One bracket, used at both ends of the robot: at one it carries the steering gearmotor, at the other the electronics box. Two a robot, 40 a year.

Measure from the wheel axle toward the robot's middle, and sideways from the centreline. The bracket is welded to an upright steel plate whose face is at 52 mm, and onto a prop 40 mm wide that ends at 233 mm. Its top face is the mounting face.

- Gearmotor: 96 mm square, column at 182 mm, 40 mm spigot, four M8 on an 80 mm square. Peak torque is 140 N m about the column.
- Box, 5 kg: four rubber mounts, 25 mm across with M6 threads, 55 mm to each side at 118 and 205 mm.
- Under it, 19 mm to each side at 92 mm, M12 screws with 18 mm heads must lift out upward.

At the sides, 20 mm above the top face is free. Mud and rain reach everything.

A shallow channel of 3 mm S235 suits both jobs: it welds to its steel neighbours and is painted with them. It is 160 mm wide and 186 mm long, which carries it 5 mm past the prop. The sides are folded up 14 mm above the mounting face, which stiffens the span between the two welds and stays within the free height.

The steering torque lies in the plane of the sheet. On four M8 bolts 56.6 mm from the column it comes to 140 / 4 / 0.0566 = 620 N each.

All holes are laser-cut in every bracket, since the two patterns don't meet: the mounts' holes lie outside the motor's body. There is a 40 mm hole for the spigot, four of 9 mm for its bolts and four of 6.6 mm for the mounts. Two of 24 mm let the 18 mm screw heads out. One drawing and one stock item then serve both ends.

CAD program (OpenSCAD, mm):

```openscad
// End bracket. Carries the steering gearmotor at one end of the robot and the electronics box at the other.

$fn = 96;

BOTH = [-1, 1];
CLEAR_6 = 6.6;
CLEAR_8 = 9;
PLATE_T = 3;
PLATE_GAP = 98;
PLATE_OUT = PLATE_GAP / 2 + PLATE_T;
BRACKET_WIDTH = 160;
BRACKET_LENGTH = 186;
BRACKET_LIP = 14;
MOUNT_X = 55;
MOUNT_Y = [118, 205];
ROD_Y = 92;
ROD_IN_X = 19;
PITMAN = 90;
COLUMN_Y = ROD_Y + PITMAN;
STEER_BOLT = 40;
eps = 0.01;

// A rectangle centred on x, with its two lower corners rounded.
module trough(width, bottom, top, radius) {
    hull() {
        for (s = BOTH)
            translate([s * (width / 2 - radius), bottom + radius])
                circle(radius);
        translate([-width / 2, bottom + radius])
            square([width, top - bottom - radius]);
    }
}

// The section of the folded sheet.
module folded(thickness, radius) {
    difference() {
        trough(BRACKET_WIDTH, -thickness, BRACKET_LIP, radius + thickness);
        trough(BRACKET_WIDTH - 2 * thickness, 0, BRACKET_LIP + eps, radius);
    }
}

// Round holes through the plate, at each (x, y) of spots.
module drill(spots, d) {
    for (spot = spots)
        translate([spot[0], spot[1], -PLATE_T - eps])
            cylinder(d = d, h = PLATE_T + 2 * eps);
}

difference() {
    translate([0, PLATE_OUT + BRACKET_LENGTH, 0])
        rotate([90, 0, 0])
            linear_extrude(BRACKET_LENGTH)
                folded(PLATE_T, PLATE_T);
    drill([[0, COLUMN_Y]], 40);
    drill([for (s = BOTH) [s * ROD_IN_X, ROD_Y]], 24);  // for the track rods' screws
    drill([for (a = BOTH, b = BOTH) [a * STEER_BOLT, COLUMN_Y + b * STEER_BOLT]], CLEAR_8);
    drill([for (s = BOTH, y = MOUNT_Y) [s * MOUNT_X, y]], CLEAR_6);
}
```
